- Links an exoskeleton's right knee drive to a telescoping lower shank.
- Datum: knee axis, distances down the shank.
- Knee output: flat flange with a 40 mm register, six M5 threads and three 4 mm dowels, 5 mm proud, on a 28 mm circle. The dowels are placed from the register within a position zone of 0.02 mm.
- The drive's round case, 51.5 mm in radius, sits just outboard of the flange.
- A stop nose on the thigh, 14 mm wide with its tip 25.5 mm from the axis, stands above the axis on a line that leans 7.5° rearward of the thigh's. It must be met at 114° of flexion and 4° of over-extension.
- Lower shank: a bar 25.9 mm wide and 17.5 mm thick that slides 170 mm. M5 clamp screws at 232 and 262 mm; M5 index screw at 247 mm, 6 mm rearward.
- M5 threads wanted at 110 mm for a cloth ring, and at 130, 166 and 202 mm for a shin cuff.
- Loads: 127 N m at the knee; 610 N along the shank, 33 mm inboard of the flange.
- 100 a year.

One milled piece of 7075 joins a flat hub to a deep channel, which saves a joint where the knee's torque passes. It is hard anodised because the bar slides in it. A coat of 0.05 mm narrows a bore by as much, more than the register and the dowel holes can spare, so these and the threads are masked; the channel's inner width of 26 mm holds after coating.

The hub is 10.5 mm thick. A shallow register centres it, and counterbores sink the six screw heads. The dowel holes are reamed to 4.03 mm and blind, so they slip over the pins and keep them in. That leaves only about 0.02 mm of play, so they are placed from the register within a position zone of 0.02 mm. This is not enough: the pins have a zone as wide, the two together can ask for 0.04 mm, and at worst the hub won't go on. The holes must be reamed to 4.06 mm, which leaves 0.048 mm round the thickest pin of 4.012 mm; should the screws slip, the knee then gives by about 0.2°. Its rim, 34 mm in radius, is cut back to 24 mm over the nose's sweep, and the ends of that cut are the two stops.

The channel starts 53 mm from the axis, 1.5 mm clear of the case, and can then rise beside it. It is 34 mm wide and 21.5 mm deep, with 4 mm sides and a 5 mm floor for the threads. Peak torque puts about 47 MPa in it. The depth is there for sideways stiffness.

A small lead-in at the open end helps the bar enter.

The part in CadQuery (millimetres):

```python
"""Upper shank right, drawn as the left one and mirrored at the end.

X runs down the shank from the knee axis and Z outward; the drive's flange lies at z = -24. The rear is +Y as drawn, and -Y in the result.
"""

import math
import cadquery as cq

KNEE_RANGE = (-2, 112)
OVERRUN = 2  # the hard stops lie this far beyond the controller's limits
CLEARANCE = {2: 2.4, 3: 3.4, 4: 4.5, 5: 5.5, 6: 6.6}
LEAD_IN = 0.3
SEAT_TIGHT = 0.01
DRIVE_Z, DRIVE_LEAN = 5, 7.5  # the knee drive, and the stop nose with it, leans this many degrees rearward of the thigh's line
CASE_R = 51.5
MAIN_BEARING = (40, 52, 7)
OUTPUT_FACE = -29
DOWEL_SLIP = 4.03
OUTPUT_SCREW_R = 14
FRAME_END = 270
NOSE_HALF = 7
CLAMP_SCREWS_X = (232, 262)
INDEX_X = 247
SHANK_CLAMP_Y = 0
SHANK_INDEX_Y = 6
HUB_FACE, HUB_SEAT, HUB_R, HUB_CAM_R = -22.5, -27, 24, 34
SHANK_HUB_BACK = -33
SHANK_BACK = -28
SHANK_FLOOR = -23
SHANK_FACE = -6.5
SHANK_HALF = 17
BAR_HALF = 13
SHIN_CUFF_HOLES = (130, 166, 202)  # the cuff is set along the shank only, without a slide rearward or inward
COLLAR_X = 110


def polar(radius, angle):
    return radius * math.cos(math.radians(angle)), radius * math.sin(math.radians(angle))


def circle_of(radius, count, first=0):
    return [polar(radius, first + 360 * k / count) for k in range(count)]


def swung(corners, angle):
    """Corners turned about the origin."""
    c, s = polar(1, angle)
    return [(x * c - y * s, x * s + y * c) for x, y in corners]


def level(z):
    """A workplane at height z, facing outward."""
    return cq.Workplane("XY", origin=(0, 0, z))


def underside(z):
    """A workplane at height z, facing inward; its y runs along -Y."""
    return cq.Workplane(cq.Plane(origin=(0, 0, z), xDir=(1, 0, 0), normal=(0, 0, -1)))


OUTPUT_SCREWS, OUTPUT_DOWELS = circle_of(OUTPUT_SCREW_R, 6, 30), circle_of(OUTPUT_SCREW_R, 3)  # the screws' grip carries the rated torque, and the dowels back it at the peak
MAIN_JOURNAL = MAIN_BEARING[0] + SEAT_TIGHT
HUB_REGISTER = MAIN_JOURNAL + 0.03


def output_hub(web, first, last, back):
    """The hub on an output shaft, with its web. The frame's nose swings from the first angle to the last between the hub's two shoulders."""
    height = HUB_FACE - back
    corners = [
        (0, 0),
        *swung([(10, -NOSE_HALF), (45, -NOSE_HALF)], first),
        *[polar(50, first + (last - first) * k / 4) for k in range(5)],
        *swung([(45, NOSE_HALF), (10, NOSE_HALF)], last),
    ]
    roots = cq.selectors.BoxSelector((-HUB_R - 1, -HUB_R - 1, back), (HUB_R + 1, HUB_R + 1, HUB_FACE))
    sweep_room = (
        level(back).polyline(corners).close().extrude(height)
        .cut(level(back).circle(HUB_R).extrude(height))
        .edges("|Z").edges(roots).fillet(3.2)
    )
    hub = level(back).circle(HUB_CAM_R).extrude(height).union(web).cut(sweep_room)

    flange = DRIVE_Z + OUTPUT_FACE
    hub = (
        hub.copyWorkplane(level(HUB_FACE))
        .circle(HUB_REGISTER / 2).cutBlind(flange - HUB_FACE)
        .faces(">Z").edges(cq.selectors.NearestToPointSelector((0, 0, HUB_FACE))).chamfer(LEAD_IN)
    )
    hub = hub.copyWorkplane(underside(back)).pushPoints(OUTPUT_SCREWS).cboreHole(CLEARANCE[5], 9, HUB_SEAT - back)
    return (
        hub.copyWorkplane(level(flange)).pushPoints(OUTPUT_DOWELS)
        .cskHole(DOWEL_SLIP, DOWEL_SLIP + 2 * LEAD_IN, 90, depth=5.5)
    )


def make_upper_shank_left():
    start = CASE_R + 1.5
    bends = cq.selectors.BoxSelector((start - 1, -30, SHANK_HUB_BACK), (start + 1, 30, HUB_FACE))
    web = (
        level(SHANK_HUB_BACK)
        .polyline([(0, 0), polar(HUB_CAM_R, -80), (start, -27), (68, -SHANK_HALF), (68, SHANK_HALF), (start, 22), polar(HUB_CAM_R, 48)])
        .close()
        .extrude(HUB_FACE - SHANK_HUB_BACK)
        .edges("|Z").edges(bends).fillet(10)
    )
    shank = output_hub(web, 180 - DRIVE_LEAN - KNEE_RANGE[1] - OVERRUN, 180 - DRIVE_LEAN - KNEE_RANGE[0] + OVERRUN, SHANK_HUB_BACK)

    middle, length = (start + FRAME_END) / 2, FRAME_END - start
    bar = level(SHANK_BACK).center(middle, 0).rect(length, 2 * SHANK_HALF).extrude(SHANK_FACE - SHANK_BACK)
    channel = (
        level(SHANK_FLOOR).center(middle, 0).rect(length + 14, 2 * BAR_HALF).extrude(SHANK_FACE - SHANK_FLOOR)
        .edges("|Z").fillet(7)
    )
    lead_in = (
        level(SHANK_FLOOR)
        .polyline([(FRAME_END - 3, -BAR_HALF), (FRAME_END, -BAR_HALF - 2), (FRAME_END, BAR_HALF + 2), (FRAME_END - 3, BAR_HALF)])
        .close()
        .extrude(SHANK_FACE - SHANK_FLOOR)
    )
    shank = shank.union(bar).cut(channel).cut(lead_in)

    # Holes of the two clamp screws and the index screw
    shank = (
        shank.copyWorkplane(underside(SHANK_BACK))
        .pushPoints([(x, -SHANK_CLAMP_Y) for x in CLAMP_SCREWS_X])
        .cskHole(CLEARANCE[5], 2.24 * 5, 90)  # ISO 10642
    )
    return (
        shank.copyWorkplane(underside(SHANK_BACK))
        .pushPoints([(INDEX_X, -SHANK_INDEX_Y), *[(x, 0) for x in (COLLAR_X, *SHIN_CUFF_HOLES)]])
        .hole(5)
    )


result = make_upper_shank_left().mirror("XZ")
```
